One gear, two jobs: it sits on the servo that pans the head of a table tennis robot and on the one that tilts it.

Heights are from the top of the servo's case. The output is a standard 25-tooth spline, 6 mm across and 4 mm high, with an M3 thread inside. The driven gears are acetal, module 1, 20° pressure angle, and lie between 1.2 and 7.2 mm. One has 48 teeth at 34 mm centres, the other 60 teeth at 40 mm. An M3 × 6 pan head screw, 5.6 mm across the head, holds the gear on.

The servo gives 0.3 N m continuously and 0.9 N m when stalled. The gear turns back and forth all day, dry, indoors. 6,000 a year.

Both centre distances give the same answer: 2 × 34 - 48 = 20 teeth, and 2 × 40 - 60 = 20. So one mould serves both axes.

It is moulded in PA6, which runs well dry against acetal. At stall the teeth carry 0.9 N m / 10 mm = 90 N. Over a 6 mm face at module 1 that bends them with about 47 MPa (form factor 0.32). In normal running it is 16 MPa.

The teeth fill the height from 1.2 to 7.2 mm. Below them a 10 mm hub reaches down to 0.3 mm, so the spline is gripped over almost its whole height without rubbing on the case. A 1.2 mm web above the spline takes the screw through a 3.3 mm hole. A recess 13 mm wide and 2 mm deep sinks most of the screw's head and leaves a rim of about 2 mm under the teeth.

CAD program (build123d, mm):

```python
"""Pinion."""

from math import acos, cos, degrees, pi, radians, sin, tan
from build123d import *

DRAFT = 1
CLEAR = {2: 2.3, 2.2: 2.5, 2.5: 2.8, 2.9: 3.2, 3: 3.3, 3.5: 3.9, 4: 4.4, 5: 5.3}
SIDES = (1, -1)
SERVO_SPLINE = 4
HEAD_MODULE, HEAD_FACE, HUB_STEP = 1, 6, 1.2
PINION_TEETH = 20


def polar(radius, angle, about=(0, 0)):
    return about[0] + radius * cos(radians(angle)), about[1] + radius * sin(radians(angle))


def across(axis, level):
    return {"X": Plane.YZ.offset(level), "Y": Plane.XZ.offset(-level), "Z": Plane.XY.offset(level)}[axis]


def route(points, closed=False):
    """Straight lines through the points; a third number rounds that corner."""
    spots, runs = [Vector(p[0], p[1]) for p in points], []
    for k, (point, spot) in enumerate(zip(points, spots)):
        if len(point) > 2 and point[2]:
            back, on = (spots[k - 1] - spot).normalized(), (spots[(k + 1) % len(spots)] - spot).normalized()
            half = radians(back.get_angle(on)) / 2
            reach = point[2] / tan(half)
            runs.append((spot + back * reach, spot + (back + on).normalized() * point[2] * (1 / sin(half) - 1), spot + on * reach))
        else:
            runs.append((spot,))
    with BuildLine() as line:
        for k, run in enumerate(runs):
            if len(run) > 1:
                ThreePointArc(*run)
            if closed or k < len(runs) - 1:
                Line(run[-1], runs[(k + 1) % len(runs)][0])
    return line.wire()


def outline(points):
    return Face(route(points, closed=True))


def disc(at, d):
    return Face(Wire.make_circle(d / 2, Plane((*at, 0))))


def pad(axis, sketch, start, end, draft=DRAFT, mode=Mode.ADD):
    """Extrudes a sketch from start to end along the axis; it narrows by the draft on its way."""
    way = Vector(*(float(axis == a) for a in "XYZ")) * (1 if end > start else -1)
    return extrude(across(axis, start) * sketch, abs(end - start), dir=way, taper=draft, mode=mode)


def pocket(axis, sketch, start, end, draft=DRAFT):
    return pad(axis, sketch, start, end, draft, Mode.SUBTRACT)


def gear(module, teeth, shift=0.0, span=None, turn=0):
    """Involute teeth of 20 degrees with a tooth on +X; span keeps only a sector of so many degrees."""
    pressure, pitch = radians(20), module * teeth / 2
    base, tip, root = pitch * cos(pressure), pitch + module * (1 + shift), pitch - module * (1.25 - shift)
    involute = lambda angle: tan(angle) - angle
    half = lambda r: degrees((pi / 2 + 2 * shift * tan(pressure) - 0.1) / teeth + involute(pressure) - involute(acos(min(base / r, 1))))
    start = max(base, root) if base > root + 0.1 else root
    count = teeth if span is None else round(span / 360 * teeth / 2) * 2 + 1
    angles = [turn + (k - (0 if span is None else count // 2)) * 360 / teeth for k in range(count)]
    with BuildLine(mode=Mode.PRIVATE) as line:
        for angle in angles:
            for side in SIDES:
                ThreePointArc(*[polar(r, angle + side * half(r)) for r in (start, (start + tip) / 2, tip)])
                if start > root:
                    Line(polar(root, angle + side * half(start)), polar(start, angle + side * half(start)))
            Line(polar(tip, angle - half(tip)), polar(tip, angle + half(tip)))
            if span is None or angle != angles[-1]:
                Line(polar(root, angle + half(start)), polar(root, angle + 360 / teeth - half(start)))
        if span:
            Polyline(polar(root, angles[-1] + half(start)), polar(2, turn + 180), polar(root, angles[0] - half(start)))
    return Face(line.wire())


def spline_25t():
    """The 25-tooth output spline of a standard servo."""
    return outline([polar(3 if k % 2 else 2.7, k * 360 / 50) for k in range(50)])


teeth = PINION_TEETH

top = HUB_STEP + HEAD_FACE
with BuildPart() as wheel:
    pad("Z", gear(HEAD_MODULE, teeth), HUB_STEP, top, 0)
    pad("Z", disc((0, 0), 10), HUB_STEP, 0.3, 0)
    pocket("Z", disc((0, 0), HEAD_MODULE * teeth - 7), top, top - 2, 0)
    pocket("Z", spline_25t(), 0, SERVO_SPLINE, 0)
    pocket("Z", disc((0, 0), CLEAR[3]), SERVO_SPLINE, top, 0)

result = wheel.part
```
